The foam body of our toy quadcopter is open on top, above the electronics. This piece closes the opening, and the inner frame hangs from it. In a hard landing the frame pulls down on it with 56 N.

Datum: the floor, with y to the nose, in mm. The frame offers four flat posts, 3.4 in diameter, with tops at z 32.5 at (±10.6, ±22). They are bored for 1.4 x 5 tapping screws with 2.7 heads. The recess in the foam is 28.6 x 51.4 with 2.8 corners, round an opening of 23.3 x 44.8, which four round holes, 5.5 in diameter and in line with the posts, widen at its corners. Its floor lies 0.5 under the body's outer surface.

That surface must run on unbroken. Its crown is at z 38.7, 40.0 and 40.8 at y -20, 0 and 20; at y 0 it falls by 3.2 towards x ±14. A 2.4 GHz aerial runs underneath. Yearly need: 60,000.

The aerial underneath rules out metal. Polypropylene is light and fills a thin wall, and the quantity suits injection moulding.

The lid is 28 x 50.6 mm, which leaves 0.3 to 0.4 mm all round in the recess. Its outer face follows the body's surface. It is 0.9 mm thick over a recess 0.5 mm deep, so it squeezes the foam by 0.4 mm and sits without rattling.

Screws that pulled on the foam alone would go on crushing it. Four wells therefore reach down to the posts at z 32.5 and stop there. Each has a 1.1 mm floor under the screw's head, which leaves 3.9 mm of screw in the post. The 3 mm bore takes the 2.7 mm head and hides it below the surface.

The 56 N passes into the foam through about 300 mm² of rim, which is under 0.2 MPa.

The part in build123d (millimetres):

```python
"""Top cover. A curved lid, flush with the spine. Its four wells stand on the frame's posts before the foam is crushed."""

import functools
import math
from build123d import *

WING_TOP = 32  # where the two upper wing faces would meet
WING_T = 6
ANHEDRAL = 5.5
SKIN_HALF_SPAN = 116
SPINE_ROWS = [  # y, half width, crown, fullness of the crown, length of the blend into the wing, lift of the underside
    (-100, 50, 34.7, 0.30, 0.40, 2.0),
    (-80, 46, 35.3, 0.30, 0.40, 1.5),
    (-60, 39, 36.0, 0.32, 0.42, 0.7),
    (-40, 37, 37.3, 0.36, 0.44, 0.0),
    (-20, 37, 38.7, 0.39, 0.44, 0.0),
    (0, 37, 40.0, 0.41, 0.44, 0.0),
    (20, 37, 40.8, 0.41, 0.44, 0.0),
    (40, 36, 41.2, 0.43, 0.41, 0.0),
    (60, 33, 41.4, 0.48, 0.32, 0.0),
    (80, 30, 41.7, 0.56, 0.20, -0.5),
    (100, 25, 41.8, 0.62, 0.14, -1.6),
    (120, 19, 40.4, 0.62, 0.14, -2.6),
    (140, 14, 36.8, 0.62, 0.14, -2.6),
    (160, 10, 32.2, 0.62, 0.14, -2.0),
]
BELLY_ROUND = 8
OVERSHOOT = 13  # of a shape that the skin trims
SCREW_CLEAR = 1.7
COVER_W, COVER_L, COVER_R, COVER_T = 28, 50.6, 2.5, 0.9
COVER_SCREWS = [(x, y) for y in (22, -22) for x in (10.6, -10.6)]
WELL_D, WELL_BOSS_D, WELL_FLOOR = 3, 4.9, 1.1
POST_TOP = 32.5
BOSS_DRAFT = 0.7
CENTRED_UP = (Align.CENTER, Align.CENTER, Align.MIN)
CENTRED_DOWN = (Align.CENTER, Align.CENTER, Align.MAX)


def slope(angle):
    return math.tan(math.radians(angle))


def taper(height):
    """What draft adds to the radius of a boss or core pin."""
    return height * slope(BOSS_DRAFT)


def wing_z(x):
    return WING_TOP - abs(x) * slope(ANHEDRAL)


@functools.cache
def skin():
    """Wing, spine and nose as one loft, wider than the plan."""
    with BuildPart() as body:
        for y, half, crown, full, blend, lift in SPINE_ROWS:
            top = lambda x: (x, wing_z(x))
            under = lambda x: (x, wing_z(x) - WING_T + lift)
            with BuildSketch(Plane.XZ.offset(-y)):
                with BuildLine():
                    Bezier((0, crown), (half * full, crown), top(half * (1 - blend)), top(half))
                    Polyline(top(half), top(SKIN_HALF_SPAN), under(SKIN_HALF_SPAN), under(BELLY_ROUND))
                    mirror(about=Plane.YZ)
                    Bezier(under(BELLY_ROUND), under(0), under(-BELLY_ROUND))
                make_face()
        loft()
    return body.part


def sunk_skin(depth):
    return Pos(0, 0, -depth) * skin()


def cover_outline(grow=0.0):
    with BuildSketch(Plane.XY.offset(POST_TOP)) as outline:
        RectangleRounded(COVER_W + 2 * grow, COVER_L + 2 * grow, COVER_R + grow)
    return outline.sketch


def cover_wells():
    with BuildPart() as wells:
        with Locations(*[(x, y, POST_TOP + WELL_FLOOR) for x, y in COVER_SCREWS]):
            Cone(WELL_D / 2, WELL_D / 2 + taper(OVERSHOOT), OVERSHOOT, align=CENTRED_UP)
            Cylinder(SCREW_CLEAR / 2, WELL_FLOOR, align=CENTRED_DOWN)
    return wells.part


with BuildPart() as cover:
    extrude(cover_outline(), amount=OVERSHOOT)
    add(sunk_skin(COVER_T), mode=Mode.SUBTRACT)
    with Locations(*[(x, y, POST_TOP) for x, y in COVER_SCREWS]):
        Cone(WELL_BOSS_D / 2, WELL_BOSS_D / 2 + taper(OVERSHOOT), OVERSHOOT, align=CENTRED_UP)
    add(skin(), mode=Mode.INTERSECT)
    add(cover_wells(), mode=Mode.SUBTRACT)

result = cover.part
```
